A servo rotor carries two rows of eight arc magnets on a laminated core. This is the sheet for that core.

- Shaft seat: 16.04 mm, with a keyway 3 mm wide whose floor is 7.2 mm from the axis. It must drive the core and set its angle.
- Magnets: inner radius 13.03 mm, bonded on, with 1.0 mm between neighbours at that radius. The core must place them round the axis.
- Each row sits on its own half core, 23 mm long. The rows must stand 7.5° apart, on one straight keyway.
- Peak torque 3.82 N m at 3000 rpm.
- Half cores are handled as solid blocks before pressing.
- Tooling cost counts: 1.8 million sheets a year.

One shape can serve both rows if it is not symmetrical about its tab. The tab lies 3.75° off a magnet's centre line. Turn one half core over and its magnets move 3.75° to the other side, which gives the 7.5° between rows from one die shape.

The sheet is 0.5 mm M400-50A, stamped in a progressive die. Its rim is 26 mm across, which leaves 0.03 mm of bond under the magnets. Eight ribs, 0.8 mm wide and 0.6 mm high, stand in the 1.0 mm gaps and place each magnet with 0.1 mm of play at either side.

The 16 mm bore presses onto the 16.04 mm seat. The tab is 2.9 mm wide and 0.7 mm high, so it clears the keyway's floor by 0.1 mm.

Four half-sheared pegs, 1.5 mm across at radius 10.5 mm, lock each sheet into the next and make the half core a block. The last sheet of each half core, where the two meet, has 1.5 mm holes right through instead (`last = True` in the program). Pegs there would stand out 0.25 mm from each half core and hold the two 0.5 mm apart.

The part in OpenSCAD (millimetres):

```openscad
// Rotor lamination.

$fn = 192;

SHEET_T = 0.5;
LOCK_D = 1.5;
LOCK_H = 0.25;
LOCK_PRESS = 0.02;
POLES = 8;
STAGGER = 7.5;
CORE_D = 26;
CORE_BORE = 16;
CORE_RIB_W = 0.8;
CORE_RIB_H = 0.6;
ROTOR_LOCKS = 4;
ROTOR_LOCK_R = 10.5;
TAB_W = 2.9;
TAB_H = 0.7;
CORNER_R = 0.25;
eps = 0.01;

module rounded_rect(x, y, r) {
    offset(r = r)
        square([x - 2 * r, y - 2 * r], center = true);
}

module at_rotor_locks() {
    for (k = [0 : ROTOR_LOCKS - 1])
        rotate((k + 0.5) * 360 / ROTOR_LOCKS)
            translate([ROTOR_LOCK_R, 0, 0])
                children();
}

// A disc with a rib between each two magnets. Its tab is half the stagger off a pole,
// so a stack that is turned over makes the second row.
module rotor_sheet() {
    difference() {
        union() {
            circle(d = CORE_D);
            for (k = [0 : POLES - 1])
                rotate(180 / POLES - STAGGER / 2 + k * 360 / POLES)
                    translate([CORE_D / 2, 0])
                        rounded_rect(2 * CORE_RIB_H, CORE_RIB_W, CORNER_R);
        }
        circle(d = CORE_BORE);
    }
    translate([-CORE_BORE / 2, 0])
        rounded_rect(2 * TAB_H, TAB_W, CORNER_R);
}

difference() {
    linear_extrude(SHEET_T)
        rotor_sheet();
    at_rotor_locks()
        translate([0, 0, -eps])
            cylinder(d = LOCK_D, h = LOCK_H + eps);
}
at_rotor_locks()
    translate([0, 0, SHEET_T - eps])
        cylinder(d = LOCK_D + LOCK_PRESS, h = LOCK_H + eps);
```
